Plastic feet carry the covers round a display's base. They must stand clear of the metal deck, because screw heads up to 5.5 mm high lie beneath them. One spacer goes at each fixing.

1. An M6 screw, 40 mm long, comes up through the 6 mm deck and the spacer into a thread in the 20 mm thick foot. It should use nearly all of that thread without coming through.
2. The screw pulls with about 1 kN. The foot is ABS and must not be dented.
3. The deck shakes in service.
4. Fitters drop the spacers in place by hand, either way up.
5. 384 are needed each year.

Screw length sets the height: 40 - 6 - 15 leaves 19 mm of thread in the 20 mm foot. At 15 mm the foot also clears the 5.5 mm screw heads by 9.5 mm.

I saw the spacer from aluminium 6061 tube, 28 mm outside with a 10 mm wall. The bore is then 8 mm, an easy fit over an M6 screw, and no drilling is needed. The thick wall is there for the plastic: 1 kN over π/4 x (28² - 8²) = 565 mm² presses on the ABS with only 1.8 MPa.

Both ends are alike, so it cannot be fitted wrongly. Indoors, bare aluminium needs no coating.

The part in CadQuery (millimetres):

```python
"""Plinth spacer."""

import cadquery as cq

SPACER, SPACER_L = (28, 10), 15

d, t = SPACER

result = (
    cq.Workplane("XY")
    .workplane(offset=-SPACER_L / 2)
    .circle(d / 2)
    .circle(d / 2 - t)
    .extrude(SPACER_L)
)
```
